This part closes the underside of a sampling valve, backs the plastic lining of its outlet and carries the bottle adapter. Take its upper joint face as datum. The body above has four M10 threads on a 66 mm square and a 70 mm recess, and stands 0.8 mm clear of the metal when the joint is hand-tight. Tightening narrows this gap but must never close it, so that the plastic takes the squeeze.

The lining's flare, 69.8 mm across and 3 mm thick, ends 4.8 mm above the datum. Its seat narrows from 13.3 mm at +0.8 to 8 mm at −14.2, and its foot spreads to 26 mm below −46. The adapter's M52 × 1.5 thread lies between −29.7 and −43.5. Pressure pushes down with 9.2 kN on test and the valve's plug with 600 N. Corrosive drips reach the outside. The yearly need is 1,000.

Drips from the bottle would creep under paint at the thread, so I use stainless 304. It is investment cast, then turned, threaded and drilled.

The base is an 84 mm square, 16 mm thick, with 11 mm holes for the four M10 screws. On test the pressure's share on each screw is 9.2 / 4 = 2.3 kN, or 40 MPa on its 58 mm². A low spigot, 69.8 mm across and 1.8 mm high, enters the body's recess and backs the lining's flare.

Inside, the bore follows the lining: a shallow dish, a cone round the seat, then a straight 15 mm hole. The cone lies about 3.5 mm outside the seat, so the plug's push ends in steel and the plastic cannot spread.

The boss reaches down to −46, where its flat end backs the lining's foot. Its M52 thread starts below a 50 mm neck, 11.5 mm long, which gives the threading tool a run-out. A 2 mm fillet joins neck and plate.

The model, in CadQuery:

```python
"""Seat plate."""

from math import radians, tan
import cadquery as cq

FIT = 0.1
BLOCK, BLOCK_H, BLOCK_R = 84, 64, 5
SCREW_SPAN = 66
LINER = 3.5
FLARE = 3
RECESS_D = 70
RECESS_DEPTH = 7
JOINT_Z = BLOCK_H / 2 - RECESS_DEPTH + FLARE
SPIGOT_D = RECESS_D - 2 * FIT
SQUEEZE = 0.8  # the plastic joint with the body is drawn hand-tight; it is torqued and retightened within this gap, before metal meets metal
PLATE_T, PLATE_HOLE = 16, 11
BOSS_D, BOSS_L, BOSS_FILLET, BOSS_THREAD = 50, 11.5, 2, 52
BOSS_END = -46
DISH_D, DISH_DEPTH = 44, 4  # the chamber's floor is an open dish that drains to the seat
OUTLET, SEAT_L, SEAT_ANGLE = 8, 15, 10  # the seat is a long land, on which hot PTFE bears the spring; at full lift it opens a gap of 0.5
PLATE_Z = -BLOCK_H / 2 - SQUEEZE
PLATE_SPIGOT = -JOINT_Z - FLARE - PLATE_Z
DISH_TOP = PLATE_SPIGOT + FLARE
SEAT_TOP = DISH_TOP - DISH_DEPTH
SEAT_END = SEAT_TOP - SEAT_L
SEAT_R = OUTLET / 2 + SEAT_L * tan(radians(SEAT_ANGLE))

PLATE_BORE = [(DISH_D / 2 + 1, PLATE_SPIGOT), (SEAT_R + FLARE, SEAT_TOP - 2.5), (OUTLET / 2 + LINER, SEAT_END), (OUTLET / 2 + LINER, BOSS_END)]
PLATE_TOP = [(SPIGOT_D / 2, PLATE_SPIGOT), (SPIGOT_D / 2, 0)]
PLATE_BOSS = [(BOSS_THREAD / 2 - 1.2, BOSS_END), (BOSS_THREAD / 2, BOSS_END + 1.2), (BOSS_THREAD / 2, -PLATE_T - BOSS_L - 1), (BOSS_D / 2, -PLATE_T - BOSS_L)]

# The square base, from its joint face to its free face, whose edges are rounded.
base = (
    cq.Workplane("XY")
    .rect(BLOCK, BLOCK)
    .extrude(-PLATE_T)
    .edges("|Z")
    .fillet(BLOCK_R)
    .faces("<Z")
    .edges()
    .fillet(1)
)

spigot_and_boss = (
    cq.Workplane("XZ")
    .moveTo(0, PLATE_SPIGOT)
    .polyline([*PLATE_TOP, (SPIGOT_D / 2, -PLATE_T), (BOSS_D / 2 + BOSS_FILLET, -PLATE_T)], includeCurrent=True)
    .tangentArcPoint((BOSS_D / 2, -PLATE_T - BOSS_FILLET), relative=False)
    .polyline([*PLATE_BOSS[::-1], (0, BOSS_END)], includeCurrent=True)
    .close()
    .revolve(360, (0, 0, 0), (0, 1, 0))
)

bore = (
    cq.Workplane("XZ")
    .polyline([(0, PLATE_SPIGOT), *PLATE_BORE, (0, BOSS_END)])
    .close()
    .revolve(360, (0, 0, 0), (0, 1, 0))
)

result = (
    base.union(spigot_and_boss)
    .cut(bore)
    .copyWorkplane(cq.Workplane("XY"))
    .rarray(SCREW_SPAN, SCREW_SPAN, 2, 2)
    .hole(PLATE_HOLE)
)
```
